Inner half of a toy robot's rolling foot. Positions are (behind the ankle, above the floor); depths run from the seam toward the other foot.

- Ankle pin, 3 mm, at (0, 44.8); the leg's boss faces this half at depth 11.2.
- Strut pin, 3 mm, at (22, 44.8); the strut's eye reaches depth 3.1.
- Gearbox, to depth 12.7, from -26.9 to 28.9 and 1.2 to 32.4 high, with 3.1 mm locating holes at (12, 27) and (1.6, 12).
- Drive wheel, 26 mm, at (-15, 13), depth 13.1 to 18.1.
- Free wheel, 14 mm, at (46.2, 7), depth 8.5 to 12.5; its 2 mm axle ends at 16.
- The outer half's 4.4 mm bosses enter 1 mm at (-40.4, 21.8), (-20, 32.5), (22, 36.9) and (55, 14).
- Heel hose, 4.2 mm, in the seam: one end enters forward at height 38.6, the other downward at 51 behind the ankle, each with a 6.4 mm flange inside the wall.
- Also in the seam, from above: the toe insert's 4 mm peg at -34, down to height 26, and two 0.8 mm motor leads at 6.3.
- The leg's 8.6 mm barrel, to depth 18.8, lies at (-9.7, 41.9) with the leg upright and swings 12° each way about the ankle pin.
- Depth limit 36.
- Load: 60 N on the foot, half on this side.
- 100,000 a year, for hard indoor floors.

This half is both a cover and a bearing block, so it is a 1.6 mm ABS shell with bosses reaching in to whatever it carries. All of them point along the mould's opening, and a two-plate mould makes it.

The ankle block runs out to depth 11, leaving 0.2 to the leg and giving the pin a long hole. Two 2.9 mm pegs locate the gearbox. The drive wheel's 30 N acts 22 mm ahead of their middle, so the lower peg takes about 46 N, or 7 MPa in shear. But the boss behind it reaches in 16 mm from the side wall, and if it stood free, the same force would make about 65 MPa in bending at its root, where ABS yields at about 40. So a web 4.4 mm wide joins this boss to the sole along its whole length, which brings the stress below 25 MPa. The free axle ends in a blind hole whose floor lies 0.3 beyond it, so the axle can't wander out.

The sole's edge lies 2 mm above the floor, and windows in it let the gearbox and wheels through. A slot above the strut pin lets the strut swing.

Sockets at the seam take the outer half's bosses and so line up the halves. The screws go in from this side, where the other foot hides their heads.

The model, in FreeCAD:

```python
"""Right foot inner."""

import FreeCAD as App
import Part
from FreeCAD import Vector
from math import atan2, cos, degrees, radians, sin, tan

WALL = 1.6
DRAFT = 1.0
PIN_DRAFT = 0.6  # bosses, ribs and bores
PLAY = 0.2  # between moulded pieces that move
GAP = 0.1  # between moulded pieces that are trapped or glued
SMALL = dict(d=2.2, length=6.5, pilot=1.7, clear=2.5, boss=4.4, well=4.8)  # tapping screw 2.2 x 6.5
SPIGOT = 1.0  # a screw boss enters its mate by this much, and so locates the halves
SEAT = SPIGOT + WALL  # screw head above the seam


def polar(r, angle, centre=(0, 0)):
    return centre[0] + r * cos(radians(angle)), centre[1] + r * sin(radians(angle))


def rect(x0, x1, y0, y1):
    return [(x0, y0), (x1, y0), (x1, y1), (x0, y1)]


def strip(a, b, width):
    nx, ny = polar(width / 2, degrees(atan2(b[1] - a[1], b[0] - a[0])) + 90)
    return [(a[0] - nx, a[1] - ny), (b[0] - nx, b[1] - ny), (b[0] + nx, b[1] + ny), (a[0] + nx, a[1] + ny)]


def outline(corners, z=0, inset=0):
    """The edges of a closed line through corners (x, y) or (x, y, radius), moved inward by inset."""
    points = [Vector(p[0], p[1], z) for p in corners]
    ring = list(zip(points[-1:] + points[:-1], points, points[1:] + points[:1]))
    way = 1 if sum(p.x * q.y - q.x * p.y for _, p, q in ring) > 0 else -1
    runs = []
    for (before, here, after), corner in zip(ring, corners):
        u, v = (here - before).normalize(), (after - here).normalize()
        bend = way * atan2(u.cross(v).z, u.dot(v))
        inward = Vector(-u.y - v.y, u.x + v.x, 0).normalize() * way
        tip = here + inward * (inset / cos(bend / 2))
        if len(corner) > 2 and corner[2]:
            r = corner[2] - (inset if bend > 0 else -inset)
            r = max(r, 0.15)
            leg, rise = r * tan(abs(bend) / 2), r * (1 / cos(bend / 2) - 1)
            runs.append([tip - u * leg, tip + inward * (rise if bend > 0 else -rise), tip + v * leg])
        else:
            runs.append([tip])
    edges = []
    for run, following in zip(runs, runs[1:] + runs[:1]):
        if len(run) > 1:
            edges.append(Part.Arc(*run).toShape())
        edges.append(Part.LineSegment(run[-1], following[0]).toShape())
    return edges


def lofted(*levels):
    """A solid ruled from outline to outline, with true planes and cones where it has them."""
    faces = [Part.Face(Part.Wire(levels[0])), Part.Face(Part.Wire(levels[-1]))]
    for low, high in zip(levels, levels[1:]):
        for a, b in zip(low, high):
            if isinstance(a.Curve, Part.Line):
                p, q = [v.Point for v in a.Vertexes]
                s, r = [v.Point for v in b.Vertexes]
                faces.append(Part.Face(Part.makePolygon([p, q, r, s, p])))
            else:
                faces += Part.makeLoft([Part.Wire([a]), Part.Wire([b])], False, True).Faces
    return Part.Solid(Part.Shell(faces))


def slab(corners, z0, z1, draft=DRAFT, inset=0, bevel=0):
    """The outline at z0, drawn up to z1 with draft; bevel chamfers the far end."""
    edge = z1 - bevel
    lean = inset + (edge - z0) * tan(radians(draft))
    levels = [(z0, inset), (edge, lean)]
    if bevel:
        levels.append((z1, lean + bevel))
    return lofted(*(outline(corners, *level) for level in levels))


def post(at, d, z0, z1, draft=PIN_DRAFT, seam=0):
    """A round boss or core pin, d across at z0; it narrows toward z1, or widens if draft is negative.

    seam is the direction of the seam line of its round face."""
    base, way = Vector(at[0], at[1], z0), Vector(0, 0, 1 if z1 > z0 else -1)
    high = abs(z1 - z0)
    if draft:
        solid = Part.makeCone(d / 2, d / 2 - high * tan(radians(draft)), high, base, way)
    else:
        solid = Part.makeCylinder(d / 2, high, base, way)
    return solid.rotated(base, Vector(0, 0, 1), seam) if seam else solid


def lathe(corners, at=(0, 0)):
    """The profile of corners (r, z), revolved about Z."""
    points = [Vector(r, 0, z) for r, z in corners]
    face = Part.Face(Part.makePolygon(points + points[:1]))
    return face.revolve(Vector(0, 0, 0), Vector(0, 0, 1), 360).translated(Vector(at[0], at[1], 0))


def lying(corners, start, angle):
    """A turned shape whose axis lies in the seam, from start in that direction."""
    turn = App.Rotation(Vector(0, 0, 1), angle) * App.Rotation(Vector(0, 1, 0), 90)
    return lathe(corners).transformed(App.Placement(Vector(start[0], start[1], 0), turn).toMatrix())


def trimmed(solid, *planes, inset=0):
    """What lies behind each plane (point, outward normal), all moved inward by inset."""
    for point, normal in planes:
        normal = Vector(*normal).normalize()
        place = App.Placement(Vector(*point) - normal * inset, App.Rotation(Vector(0, 0, 1), normal))
        beyond = Part.makeBox(400, 400, 400, Vector(-200, -200, 0))
        solid = solid.cut(beyond.transformed(place.toMatrix()))
    return solid


def well_bosses(points, screw=SMALL):
    return [post(p, screw["well"] + 2.4, -SPIGOT, 70, -PIN_DRAFT, 135) for p in points]


def tie(at, way, width, z0, z1=70):
    """Joins a boss to the wall that lies in that direction, so that no slit is left between them."""
    return slab(strip(at, polar(9, way, at), width), z0, z1, -PIN_DRAFT)


def bore(at, d, z0, z1):
    """A running hole, d across at z0 and widening toward z1."""
    return post(at, d, z0, z1, -0.55)


def wells(points, screw=SMALL, reach=70):
    """Socket for the spigot, clearance hole and well for each screw's head."""
    socket, clear, well = screw["boss"] / 2 + GAP, screw["clear"] / 2, screw["well"] / 2
    flare = well + reach * tan(radians(PIN_DRAFT))
    section = [(0, -1), (socket, -1), (socket, SPIGOT), (clear, SPIGOT), (clear, SEAT), (well, SEAT), (flare, reach), (0, reach)]
    return [lathe(section, p) for p in points]


STRUT_BACK = 22
ANKLE_Z = 44.8
PIN_RUN = 3.25
SHAFT_RUN = 2.2
WHEEL_W = 4
FREE_WHEEL_D = 14
FOOT_MOTOR = (17, 11.7)
CASE_HALF = 12.7
MOTOR_FRONT = 2.0
CASE_PEGS = [(12, 27), (1.6, 12)]
WHEEL_Z = CASE_HALF + 0.4
FREE_AXLE, FREE_WHEEL_Z, FREE_AXLE_LENGTH = (46.2, FREE_WHEEL_D / 2), 8.5, 32
MOTOR_REAR = 26.5
SOLE = 2
SOLE_PLAN = [(-49, -6), (-48.3, 14, 12), (-42, 23.5, 14), (-28, 28.5, 40), (2, 31, 90), (29, 29.3, 30), (46, 21.5, 30), (61.4, 18, 5), (62.3, -6)]
TOE_PLAN = [(-48.3, -6), (-47.8, 8.5, 6), (-38, 14, 14), (-20, 15.5), (-19.5, -6)]
INSTEP_PLAN = [(-25.6, -6), (-25, 17.5, 5), (-2, 20, 90), (33, 18.5, 8), (34.2, -6)]
HEEL_PLAN = [(25, -6), (25.5, 16), (59.5, 12.5, 5), (60.5, -6)]
WHEEL_HOUSE = [(-29.5, 15), (-28.6, 27, 2.5), (-20, 29.6, 6), (27, 21.5, 1.5), (28, 15)]
TOE_TOP, INSTEP_TOP, HEEL_TOP = 29, 39, 27
EAR_BLOCK = [(-4.3, 33), (-4.3, 49.1, 4.3), (7, 49.1, 4), (12, 54, 6), (33.4, 54, 10.5), (33.4, 33)]
EAR_HALF = 11
GUARD = [(-25, 36), (-22.6, 41.5), (-17.8, 48.5), (-15, 48.5), (-15, 36)]
GUARD_ROOM = [(-20.4, 33), (-15.5, 33), (-15.5, 45), (-17.4, 45), (-20.4, 40.6)]
FOOT_SCREWS = [(-40.4, 21.8), (-20, 32.5), (22, 36.9), (55, 14)]
TOE_PEG = -34
HOSE_START, HOSE_R, HOSE_CORE = (41, 38.6), 10, 4.2
HOSE_END = (HOSE_START[0] + HOSE_R, HOSE_START[1] - HOSE_R)


def tier(plan, low, top, bevel, inset):
    """One storey of the foot: the plan raised from low to top with a bevel, and drafted from the seam."""
    lean = tan(radians(PIN_DRAFT))
    raised = slab(plan, low - 1, top - 0.01 - inset * 0.4, 2.5, inset, bevel)
    raised = raised.mirror(Vector(0, 0, 0), Vector(0, 1, -1))  # swaps Y and Z
    raised = trimmed(raised, ((0, top - 0.6, 0), (0, 1, 1.6 * lean)), ((0, low, 0), (0, -1, lean)), inset=inset)
    return trimmed(raised, ((0, 0, 0), (0, 0, -1)))


def foot_form(inset=0):
    form = tier(SOLE_PLAN, SOLE, 22.6 + inset * 0.2, 3.6, inset)
    for piece in (
        tier(TOE_PLAN, 12, TOE_TOP + 0.6, 1.5, inset),
        tier(INSTEP_PLAN, 13, INSTEP_TOP + 0.6, 6.5, inset),
        tier(HEEL_PLAN, 14, HEEL_TOP + 0.6, 2.5, inset),
        slab(WHEEL_HOUSE, 0, 24 - inset, inset=inset, bevel=2.2 - inset / 2),
        slab(EAR_BLOCK, 0, EAR_HALF - inset, inset=inset, bevel=0.6),
        slab(GUARD_ROOM, 0, 8) if inset else slab(GUARD, 0, 10, 3, bevel=0.7),
    ):
        form = form.fuse(piece).removeSplitter()
    saddle = slab([(-14.9, 35.2), (-4.4, 35.2), (-4.4, 46), (-14.9, 46)], 0, 25, -DRAFT, -inset)  # saddle for the leg's barrel
    return form.cut(saddle).removeSplitter()


def foot_half():
    ankle, eye = (0, ANKLE_Z), (STRUT_BACK, ANKLE_Z)
    inside = [
        post(ankle, 6.4, -1, 30, -PIN_DRAFT, 135),
        post(eye, 6.4, 3.3, 30, -PIN_DRAFT),
        post(FREE_AXLE, 5, FREE_WHEEL_Z + WHEEL_W + 0.3, 40, -PIN_DRAFT, -90),
    ]
    inside += [post(p, 4.6, CASE_HALF + GAP, 40, -PIN_DRAFT, -90) for p in CASE_PEGS]
    inside += [post(FOOT_MOTOR, 4, MOTOR_REAR - MOTOR_FRONT + GAP, 40, -PIN_DRAFT)]
    inside += [tie(FREE_AXLE, -90, 4.4, FREE_WHEEL_Z + WHEEL_W + 0.3)]
    inside += [tie(CASE_PEGS[1], -90, 4.4, CASE_HALF + GAP)]  # web to the sole, against bending of the lower peg's boss
    inside += well_bosses(FOOT_SCREWS)

    half = foot_form()
    collar = [(0, 0), (6.2, 0), (6, 2.4), (4.4, 2.6), (0, 2.7)]
    for start, way in (((32.6, HOSE_START[1]), 0), ((HOSE_END[0], HEEL_TOP - 1), 90)):
        half = half.fuse(trimmed(lying(collar, start, way), ((0, 0, 0), (0, 0, -1)))).removeSplitter()
    half = half.cut(foot_form(WALL).cut(inside)).removeSplitter()
    half = half.fuse([post(p, 2.9, CASE_HALF - 1.1, CASE_HALF + 1, 0) for p in CASE_PEGS]).removeSplitter()

    windows = [
        (-24.5, 29.1, CASE_HALF + PLAY),
        (-25.4, -4.6, WHEEL_Z + WHEEL_W + 0.7),
        (FREE_AXLE[0] - 6.9, FREE_AXLE[0] + 6.9, FREE_WHEEL_Z + WHEEL_W + 0.3),
    ]
    half = half.cut([slab(rect(x0, x1, 0, 4.6), 0, z) for x0, x1, z in windows]).removeSplitter()
    half = half.cut(slab(rect(STRUT_BACK - 5.5, STRUT_BACK + 5.5, 49, 56), 0, 3.3)).removeSplitter()  # the strut's slot
    half = half.cut([bore(p, PIN_RUN - 0.1, -1, 12) for p in (ankle, eye)]).removeSplitter()
    half = half.cut(bore(FREE_AXLE, SHAFT_RUN - 0.05, FREE_AXLE_LENGTH / 2 + 0.3, 10)).removeSplitter()

    ports = [
        ((30, HOSE_START[1]), 0, HOSE_CORE + PLAY),
        ((HOSE_END[0], 23), 90, HOSE_CORE + PLAY),
        ((TOE_PEG, 25), 90, 4.2),
        ((6.3, 45), 90, 3.6),
    ]  # hose ends, toe peg, leads
    half = half.cut([lying(rect(0, d / 2, 0, 7), start, way) for start, way, d in ports]).removeSplitter()
    return half.cut(wells(FOOT_SCREWS)).removeSplitter()


result = foot_half()
Part.show(result)
```
